This is the driven back plate of a small centrifugal impeller; three of them sit on one pump shaft at 3,390 rpm.
- Shaft: 12 mm, with four straight grooves 4 mm wide whose floors lie 4.5 mm from the axis.
- It is clamped between sleeves of 16 mm outside and 12.1 mm bore, with 3 kN.
- Torque through each: 0.9 N m.
- Six curved blades of 0.8 mm stainless sheet stand on one face and must be joined to it permanently, almost out to its rim.
- Each stage should deliver 8 m of head or more; count on 0.3 u²/g. The chamber round it has a 109 mm bore, and the flow needs at least 6 mm between rim and wall.
- Liquid: coolant emulsion or thin oil, up to 60 °C.
- Quantity: 24,000 a year.

The rim diameter comes first. Eight metres needs u = 16.2 m/s, a 91 mm wheel; the wall allows 97. At 95 mm the tip runs at 16.9 m/s, the stage gives about 8.7 m, and 7 mm is left for the flow.

The disc is flat 1 mm sheet in 316, stamped in one piece with its hub hole. Being flat, it lets a laser weld from the back, through the sheet into the edges of the blades, with no tabs or rivets in the passages.

The hole is 12.1 mm, with four tongues 3.8 mm wide that reach in to 4.7 mm radius. They have 0.1 mm on each side and 0.2 mm at the groove floor. Torque puts 0.9 / (4 x 0.0052) = 43 N on each tongue, over 0.96 mm² of flank: 45 MPa. So the thin sheet needs no separate hub, and the clamped sleeves keep it square to the shaft.

CAD program (OpenSCAD, mm):

```openscad
// Impeller disc.

$fn = 192;

SHEET = 1;
IMPELLER_D = 95;
SLEEVE_BORE = 12.1;
SPLINE_W = 4;
SPLINE_ROOT = 4.5;
SPLINE_BORE = 2 * SPLINE_ROOT + 0.4;

module spline_hole() {
    difference() {
        circle(d = SLEEVE_BORE);
        for (a = [0 : 90 : 270])
            rotate(a)
                translate([SPLINE_BORE / 2 + 1, 0])
                    square([2, SPLINE_W - 0.2], center = true);
    }
}

linear_extrude(SHEET)
    difference() {
        circle(d = IMPELLER_D);
        spline_hole();
    }
```
